A tiny motor drives a toy's gear train through this pinion at 9,000 rpm, with 0.06 N·mm and at most 0.09. The motor's round shaft is 0.8 mm across and stands out 4.5 mm; the pinion must push onto it by hand and not slip. Distances along the shaft start at the motor's face. The pinion has to stay at least 1 mm ahead of that face, and on assembly it passes through a 5.4 mm hole. It drives an acetal crown wheel with 32 teeth, at a step of 4:1. The crown's axis crosses the shaft's line at right angles, 12.2 mm from the motor's face. The crown's teeth lie between 3.7 and 4.6 mm along the shaft, with their tips 1.6 mm from its axis. They are 1.3 mm high, 1.15 mm wide at the root and 0.2 mm at the tip. The yearly need is 100,000.

Four to one on a 32-tooth crown means 8 teeth. At module 0.5 the tips come to 5.15 mm, which passes the 5.4 mm hole with the pinion already on the shaft. The roots stay 0.2 mm clear of the crown's tips.

It is moulded in PA6, because the crown is acetal and unlike plastics wear each other less.

Grip on a 0.8 mm shaft is the delicate point. A round press fit would need a very exact bore. Mine is a 0.7 mm square, so the shaft crushes only the middle of four flats. The bore is blind and 3.2 mm deep. The shaft stops on its floor, which puts the pinion's back 1.3 mm from the motor without measuring.

The pinion is 4 mm long, so it reaches past the crown's teeth. Its front tooth ends are chamfered by 0.5 mm to find the mesh.

The model, in CadQuery:

```python
"""Motor pinion. Z = 0 is its back, 1.3 mm ahead of the motor's face, and its front points to -Z."""

from math import acos, cos, pi, radians, sin, tan
import cadquery as cq

LEAD = 0.3
CRUSH = 0.1
MODULE, PRESSURE, BACKLASH = 0.5, 20, 0.1
MOTOR_TIP, TIP_GAP = 1.15, 0.2  # in modules: long teeth stay in mesh across the bearings' play
MOTOR_TEETH = 8
TOOTH_LEAD = 0.5  # chamfer on the ends of a pinion's teeth
SHAFT_D, SHAFT_L = 0.8, 4.5
MOTOR_PINION_L, MOTOR_PINION_GAP, MOTOR_SHIFT = 4, 1.3, 0.15


def gear_outline(plane, teeth, shift, own_tip, mate_tip):
    """Involute teeth, the first on +X, with roots that clear the mate's tips."""
    pitch, alpha = MODULE * teeth / 2, radians(PRESSURE)
    base, root, tip = pitch * cos(alpha), pitch - MODULE * (mate_tip + TIP_GAP), pitch + MODULE * own_tip
    half = (MODULE * (pi / 2 + 2 * shift * tan(alpha)) - BACKLASH / 2) / (2 * pitch) + tan(alpha) - alpha
    radii = [base + (tip - base) * k for k in (0, 0.45, 1)]
    flank = [(r, half - tan(acos(base / r)) + acos(base / r)) for r in radii]
    step = 2 * pi / teeth

    def side(n, way):
        return [(r * cos(n * step + way * a), r * sin(n * step + way * a)) for r, a in flank]

    outline = plane.moveTo(*side(0, -1)[0])
    for k in range(teeth):
        rise, fall, after = side(k, -1), side(k, 1), side(k + 1, -1)
        valley = (root * cos((k + 0.5) * step), root * sin((k + 0.5) * step))
        outline = (
            outline.threePointArc(rise[1], rise[2])
            .lineTo(*fall[2])
            .threePointArc(fall[1], fall[0])
            .threePointArc(valley, after[0])
        )
    return outline.close()


def make_motor_pinion():
    front = cq.Workplane("XY", origin=(0, 0, -MOTOR_PINION_L))
    gear = gear_outline(front, MOTOR_TEETH, MOTOR_SHIFT, MOTOR_TIP, 1).extrude(MOTOR_PINION_L)

    # The teeth are chamfered at the front to slide into mesh
    end_r = MODULE * (MOTOR_TEETH + 2 * MOTOR_TIP) / 2 - TOOTH_LEAD
    envelope = (
        cq.Workplane("XZ")
        .polyline([(0, -MOTOR_PINION_L), (end_r, -MOTOR_PINION_L), (end_r + MOTOR_PINION_L, 0), (0, 0)])
        .close()
        .revolve(360, (0, 0, 0), (0, 1, 0))
    )
    gear = gear.intersect(envelope)

    # Blind square bore: the round shaft crushes its flats and stops on its floor
    bore = SHAFT_D - CRUSH
    gear = gear.cut(cq.Workplane("XY").rect(bore, bore).extrude(-(SHAFT_L - MOTOR_PINION_GAP)))

    # The chamfer of the bore's mouth
    mouth_r = bore / 2 + LEAD
    lead_in = (
        cq.Workplane("XZ")
        .polyline([(0, 0), (mouth_r, 0), (0, -mouth_r)])
        .close()
        .revolve(360, (0, 0, 0), (0, 1, 0))
    )
    return gear.cut(lead_in)


result = make_motor_pinion()
```
